- Seals two motor wires where they leave a cast aluminium case, against splash and brief immersion, -40 to +100 °C.
- Depths are from the hole's inner end. The hole is 10.3 mm across there and narrows evenly to 10 mm at 6.9 mm.
- Wires: 2.6 mm across, 3.2 mm apart, one each side of the hole's axis.
- The back of the motor's plug stands at depth 0. A clip across the hole begins at 5.1 mm.
- A corrugated conduit, 8 mm across, comes in from outside, and its end stands at 2.85 mm.
- The grommet is threaded on the wires beforehand and pushed in from outside with the finished lead.
- One to an actuator, 20,000 a year.

Two wires side by side leave gaps that a single round hole cannot close, so each gets its own. The holes are 2.2 mm for wires of 2.6, with 1 mm of rubber between them.

The sealing part is 10.9 mm across in a hole of 10.2 to 10.3, which squeezes it by at least 0.3 mm all round. It fills the 2.85 mm in front of the conduit. Its leading edge has a 0.8 mm chamfer, to start it in the hole.

Behind it the rubber steps down to 10 mm and becomes a cup with a 1 mm wall, which takes the conduit's end and centres it. The whole is 5.1 mm long, so plug and clip hold it between them and it needs no flange.

It is pressed in nitrile rubber. The mould parts at the cup's rim, which keeps flash away from the sealing band.

The part in CadQuery (millimetres):

```python
"""Power grommet. A plug for the hood's bore, between the motor plug at z = 0 and the clip. It seals on the two wires, and cups the conduit's end."""

import cadquery as cq

HOOD_TIP = (34, 9.6)
POWER_HOLE_D, HOOD_FLOOR_X, POWER_CLIP_X = 10, 77, 83.9
BLADE_Y = 1.6
BLADES = [(-BLADE_Y, 0), (BLADE_Y, 0)]  # about the motor plug's axis
CONDUIT_D = 8
CONDUIT_PITCH = 2.7
CLIP_T = 3.6
CLIP_REACH = 1.5 * CONDUIT_PITCH
POWER_WIRE_HOLE_D = 2.2
GROMMET_SQUEEZE = 0.35
POWER_WAY = [(POWER_CLIP_X - CLIP_REACH, 0, HOOD_TIP[0]), (93, 0, HOOD_TIP[0]), (104, 0, 36.5), (132, 1, 38.5), (136.5, 14, 52)]


def turned(*points):
    """A body of revolution about z through points (radius, z)."""
    return cq.Workplane("XZ").polyline(points).close().revolve(360, (0, 0, 0), (0, 1, 0))


outer, cup = POWER_HOLE_D / 2 + GROMMET_SQUEEZE + 0.1, CONDUIT_D / 2
floor, end = POWER_WAY[0][0] - HOOD_FLOOR_X, POWER_CLIP_X - CLIP_T / 2 - HOOD_FLOOR_X
grommet = (
    turned((0, 0), (outer - 0.8, 0), (outer, 0.8), (outer, floor), (POWER_HOLE_D / 2, floor + 0.8), (POWER_HOLE_D / 2, end), (cup, end), (cup, floor), (0, floor))
    .faces("<Z")
    .workplane(origin=(0, 0, 0))
    .pushPoints([(0, u) for u, _ in BLADES])
    .hole(POWER_WIRE_HOLE_D)
)

result = grommet
```
